On the back of a therapy glove, an air bellows pushes two plastic fittings apart to bend the little finger's knuckle. This part ties the fittings together under the bellows, so that the push becomes a bend.

- Pull: 23 N along the finger, without noticeable stretch.
- The knuckle moves from 0 to 95°; the part must follow it and fold freely when the finger is straight.
- Datum: the midpoint of the first fitting's two studs. The studs are 2.8 mm thick, 7 mm apart, in line with the finger.
- The second fitting has the same pair, its midpoint 53 mm further on, measured along the part with the joint bent.
- The studs' line runs 2 mm to the outer side of the finger's middle.
- Behind the datum it is sewn onto the hand's back panel; round the second pair it is sewn onto the next length, over a 17 mm lap with the pair's midpoint in its middle.
- It lies on a finger, so it must be soft. 20,000 a year.

Cloth can follow the joint without a hinge, but plain neoprene would stretch under 23 N and waste the bellows' stroke. I use 2 mm neoprene with a woven nylon back, the warp running lengthwise, cut on a steel-rule die.

The strip is 22 mm wide. At a 3 mm stud hole 19 mm remain, so the weave carries 23 / 19 = 1.2 N per mm. The holes lie 2 mm off the strip's centreline, which keeps the strip over the finger while the bellows runs beside its middle.

The flat length is about 75 mm. It leaves 13 mm behind the first pair's midpoint for the seam on the panel, and 8.5 mm beyond the second, half of the 17 mm lap. The two corners on the hand are rounded to 5.5 mm, so the seam can run round them and no point is left to lift.

The part in FreeCAD (millimetres):

```python
"""Little knuckle strip, drawn with the joint bent.
At the hand's end X runs toward the fingertip, Y toward the thumb and Z away from the finger. The origin is on the strip's centreline,
at the height of the bellows' axis: the brief's datum lies at X -3, Y -2, where the cloth fills Z -17 to -15."""

import math
import FreeCAD as App
import Part
from FreeCAD import Vector

MIDDLE = (9, (-12, 1, 14, 21, 24, 22, 17, 8))
SHORT = 17  # from the last fold of a section to the first of the next
STAND = 15  # from the chain's axis to the cloth
INLET_FOOT = (6, 14, 3)  # toe under the folds, heel away from them, and the middle of the studs
STUD_PITCH = 7
STUD_HOLE = 3
CLOTH = 2
NARROW = 22
LAP = SHORT
SHIFT = 2
KNUCKLE_LEAD = INLET_FOOT[1] + 2  # the strip begins this far before the first fold
BEND_R = 11


def pos(x, y, z):
    return App.Placement(Vector(x, y, z), App.Rotation())


def roots(section):
    """The frames before, between and after the folds of a section."""
    pitch, turns = section
    frames = [pos(0, 0, 0)]
    for turn in turns:
        fold = App.Placement(Vector(0, 0, 0), App.Rotation(Vector(0, 1, 0), turn))
        frames.append(frames[-1] * pos(pitch / 2, 0, 0) * fold * pos(pitch / 2, 0, 0))
    return frames


def seat(frame, depth=0):
    """The face of the cloth under the end of a section, or a place so far under it."""
    return frame * pos(0, 0, -STAND - depth)


def crossing(first, last):
    """Where the X axes of two frames meet."""
    span = first.inverse() * last
    run = span.Rotation.multVec(Vector(1, 0, 0))
    return first * pos(span.Base.x - span.Base.z * run.x / run.z, 0, 0)


def stud_holes(*places):
    holes = []
    for at in places:
        for side in (-1, 1):
            hole = Part.makeCylinder(STUD_HOLE / 2, 4 * CLOTH)
            hole.Placement = at * pos(side * STUD_PITCH / 2, 0, -CLOTH)
            holes.append(hole)
    return holes


def ribbon(first, last, lead, tail, width):
    """Cloth along a line in XZ."""
    turn = math.radians(sum(MIDDLE[1]))
    bend_x = crossing(first, last).Base.x - BEND_R * math.tan(turn / 2)
    centre = Vector(bend_x, -width / 2, first.Base.z - BEND_R)

    def on_bend(radius, angle):
        return centre + Vector(radius * math.sin(angle), 0, radius * math.cos(angle))

    def side(offset):
        """The start, the bend's start, middle and end, and the end of one face of the cloth."""
        radius = BEND_R + offset
        return (
            first.multVec(Vector(-lead, -width / 2, offset)),
            on_bend(radius, 0),
            on_bend(radius, turn / 2),
            on_bend(radius, turn),
            last.multVec(Vector(tail, -width / 2, offset)),
        )

    a = side(CLOTH / 2)
    b = side(-CLOTH / 2)
    profile = Part.Wire([
        Part.LineSegment(a[0], a[1]).toShape(),
        Part.Arc(a[1], a[2], a[3]).toShape(),
        Part.LineSegment(a[3], a[4]).toShape(),
        Part.LineSegment(a[4], b[4]).toShape(),
        Part.LineSegment(b[4], b[3]).toShape(),
        Part.Arc(b[3], b[2], b[1]).toShape(),
        Part.LineSegment(b[1], b[0]).toShape(),
        Part.LineSegment(b[0], a[0]).toShape(),
    ])
    return Part.Face(profile).extrude(Vector(0, width, 0))


end = roots(MIDDLE)[-1]

# The middle of the length of strip ends on top of the next.
first = seat(pos(0, 0, 0), CLOTH / 2)
last = seat(end, CLOTH / 2) * pos(0, 0, CLOTH)
part = ribbon(first, last, KNUCKLE_LEAD, SHORT, NARROW)

# The inner face of the cloth between the studs of each saddle
inlet = pos(0, -SHIFT, 0) * seat(pos(0, 0, 0), 2 * CLOTH) * pos(-INLET_FOOT[2], 0, 0)
saddle = pos(0, -SHIFT, 0) * seat(end * pos(SHORT, 0, 0), CLOTH) * pos(-LAP / 2, 0, 0)
part = part.cut(stud_holes(inlet, saddle))

corners = [
    e for e in part.Edges
    if abs(e.CenterOfMass.x + KNUCKLE_LEAD) < 0.01 and abs(abs(e.CenterOfMass.y) - NARROW / 2) < 0.01
]
part = part.makeFillet(NARROW / 4, corners)

result = part
Part.show(result)
```
